We need an arm that joins a centrifuge's lid to its hinge and stiffens the lid from rear to front. Each lid has two, interchangeable; that makes 2,000 a year.

Measure from the hinge axis. The lid's floor is a 2 mm steel plate whose top face lies 5 mm below the axis. The arm lies on it and must end before a lock part that begins 478 mm forward. At the rear it turns on a fixed 6 mm pin in a fork, whose slot is 25.6 mm wide with its floor 7 mm below the axis.

The lid opens to 68°, where a gas spring stops it. If that spring is missing, the arm should stop the lid at 72°.

The spring's bracket sits on top of one arm, centred 84 mm forward, with two holes 24 mm apart. It pushes with 300 N at a lever of up to 86 mm, or 25.8 N·m. The arm is indoors, inside the lid.

A 2 mm plate alone would flex under the gas spring, so the arm runs on as a beam for 470 mm, ending 8 mm short of the lock part.

Bright flat bar of 25 x 10 mm in mild steel fits as it comes. It fills the fork's slot with 0.6 mm to spare, and with its bore at mid-thickness it rests on the plate 5 mm below the axis. The weakest section is at the bracket's holes: (25 - 5.5) x 10²/6 = 325 mm³, so 25.8 N·m gives 79 MPa.

The rear end is sawn on a 72° bevel, 7 mm from the axis, and lands flat on the slot's floor at that angle. Its lower corner would stand 7.6 mm from the axis and catch the floor early, so a 4 mm chamfer removes it.

The bore is reamed to 6.1 mm to turn on the pin. Six 5.5 mm holes take M5 studs along the plate; two of them match the bracket, in both arms. The finish is zinc.

CAD program (build123d, mm):

```python
"""Hinge leaf. It runs on inside the lid as a beam. Its heel would meet the fork only if the gas spring were off"""

from math import radians, sin, tan
from build123d import *

SHEET = 2
LID_UNDER = 281
LID_SEAM = LID_UNDER + SHEET
HINGE_X = 258
LID_OPEN = 68
LEAF_W = 25
LEAF_T = 10
LEAF_L = 470
LEAF_BORE = 6.1
FORK_SLOT = (LEAF_W + 0.6, 12)
HEEL_ANGLE, HEEL_CHAMFER = LID_OPEN + 4, 4
HEEL = (FORK_SLOT[1] - LEAF_T / 2) / sin(radians(HEEL_ANGLE))
BRACKET_T = 6
BRACKET_STUDS = [(-12, 37.5), (12, 37.5)]
BRACKET_EYE = 31
STRUT_TOP = (174, LID_SEAM + LEAF_T + BRACKET_T - BRACKET_EYE)
LEAF_STUDS = [*[STRUT_TOP[0] - HINGE_X + x for x, _ in BRACKET_STUDS], -28, -220, -340, -460]


def outline(*corners):
    """A face through corners (x, y) or (x, y, radius)."""
    with BuildSketch() as face:
        Polygon(*[c[:2] for c in corners], align=None)
        for x, y, radius in (c for c in corners if len(c) == 3):
            fillet(face.vertices().sort_by_distance((x, y, 0))[0], radius)
    return face.sketch


def holes(points, d, depth=None, plane=Plane.XY):
    """Holes square to a plane: depth to each side of it, or right through."""
    with Locations(plane), Locations(*[tuple(p)[:2] for p in points]):
        Hole(d / 2, depth)


half = LEAF_T / 2
knee, tip = [(HEEL + z / tan(radians(HEEL_ANGLE)), z) for z in (HEEL_CHAMFER - half, half)]
with BuildPart() as leaf:
    with BuildSketch(Plane.XZ):
        add(outline((-LEAF_L, -half), (knee[0] - HEEL_CHAMFER, -half), knee, tip, (-LEAF_L, half)))
    extrude(amount=LEAF_W / 2, both=True)
    holes([(0, 0)], LEAF_BORE, plane=Plane.XZ)
    holes([(x, 0) for x in LEAF_STUDS], 5.5)

result = leaf.part
```
